A control enclosure of about 7 kg has to stand beside a field robot's side rail, centred 1,118 mm above the ground, on an upright that a student can shift by hand. The upright crosses a 38.1 mm square rail centred at 571 mm and is held there and at the enclosure by 104 mm high friction clamps made for 38.1 mm square tube; the robot has no suspension, so allow shocks of 5 g sideways. It stays outdoors, mustn't stand above the enclosure's top at 1,262 mm or come within 200 mm of the ground, and two are made a year.

Friction clamps need no holes, so the mast is a plain length of 38.1 mm square steel tube, sawn and painted. The work is two saw cuts.

A 5 g shock on 7 kg is 343 N, acting 547 mm above the rail: 188 N m. With a 3 mm wall the tube's section modulus is about 4,250 mm³ and the stress 44 N/mm², far under the 235 that S235 bears. The wall also resists being dented by the clamps.

The tube is 875 mm long and stands from 300 to 1,175 mm. Its top ends 5 mm above the upper clamp and stays hidden behind the enclosure. Below the rail clamp about 220 mm of tube is left over, so the enclosure can be raised by up to that much after loosening bolts, as far as its leads have slack.

The model, in CadQuery:

```python
"""Enclosure mast, upright along z; z = 0 is its foot, 300 mm above the ground."""

import cadquery as cq

WALL = 3
RAIL = 38.1
RAIL_R = 5
BOX_MAST_L = 875


def box_tube(w, h, wall, r, length):
    outer = cq.Workplane("XY").rect(w, h).extrude(length).edges("|Z").fillet(r)
    bore = (
        cq.Workplane("XY")
        .rect(w - 2 * wall, h - 2 * wall)
        .extrude(length)
        .edges("|Z")
        .fillet(r - wall)
    )
    return outer.cut(bore)


length = BOX_MAST_L

mast = box_tube(RAIL, RAIL, WALL, RAIL_R, length)

result = mast
```
